One pin must clamp a wooden knob to the lid of a chocolate pot. From top to bottom it passes through:

1. the knob, 16 mm high, with a 3.2 mm bore and a 6.4 mm pad on top for the pin's head;
2. the lid, 0.8 mm of soft copper with a 3.2 mm hole;
3. a brass washer 0.5 mm thick and 7 mm across.

A 30 N push may act sideways on the knob, 10 mm above the lid; the knob's foot is 12 mm across. Below the lid is steam at 100 °C. The top end is on show and should finish the knob in a dark metal, smooth to the finger. No screws, no lead. The joint is made once and never undone, 1,000 times a year.

I make the pin a rivet from 3 mm brass wire. The sideways push tries to rock the knob over the edge of its foot, which pulls the pin with 30 × 10 / 6 = 50 N. Over 7.1 mm² that is 7 MPa.

The upper end is headed to a cap 7.5 mm across and 1.2 mm thick. It covers the knob's pad, and its edges are rounded by 0.5 mm for the finger. The brass is darkened.

The cap can burn that finger. The stem carries heat up from the steam much faster than so small a cap sheds it, so the cap comes close to 100 °C, and bare metal burns at a one-second touch from about 70 °C. Darkening doesn't insulate it. I have no sure cure within the brief, which wants a metal top on a pin that runs down to the hot lid. As long as the top must be metal, the knob has to be held by its wooden side, and the pot's instructions must say so before it is sold. The lead engineer has to choose between keeping the metal top with that warning and allowing a wooden button over the pin's head.

The stem is 17.3 mm long under the cap, exactly knob, lid and washer together. Beyond that the tail is peened to a dome 5 mm across and 1.5 mm high. It bears on the washer, which spreads the clamping over the soft lid. Lead-free brass also bears this upsetting without splitting.

The model, in FreeCAD:

```python
"""Knob pin."""

import FreeCAD as App
import Part
from FreeCAD import Vector

THIN = 0.8  # sheet of the lid
KNOB_H = 16
STEM_D = 3
CAP_D, CAP_H, CAP_EDGE = 7.5, 1.2, 0.5
WASHER_H = 0.5
PEEN_D, PEEN_H = 5, 1.5
STEM_L = KNOB_H + THIN + WASHER_H


def dome(diameter, height):
    """A round head on z = 0."""
    radius = (diameter**2 / 4 + height**2) / (2 * height)
    upper = Part.makeBox(
        2 * diameter, 2 * diameter, 2 * height, Vector(-diameter, -diameter, 0)
    )
    return Part.makeSphere(radius, Vector(0, 0, height - radius)).common(upper)


cap = Part.makeCylinder(CAP_D / 2, CAP_H)
cap = cap.makeFillet(CAP_EDGE, [e for e in cap.Edges if isinstance(e.Curve, Part.Circle)])
stem = Part.makeCylinder(STEM_D / 2, STEM_L, Vector(0, 0, -STEM_L))
peen = dome(PEEN_D, PEEN_H).rotated(Vector(0, 0, 0), Vector(1, 0, 0), 180)
peen = peen.translated(Vector(0, 0, -STEM_L))

result = cap.fuse([stem, peen]).removeSplitter()
Part.show(result)
```
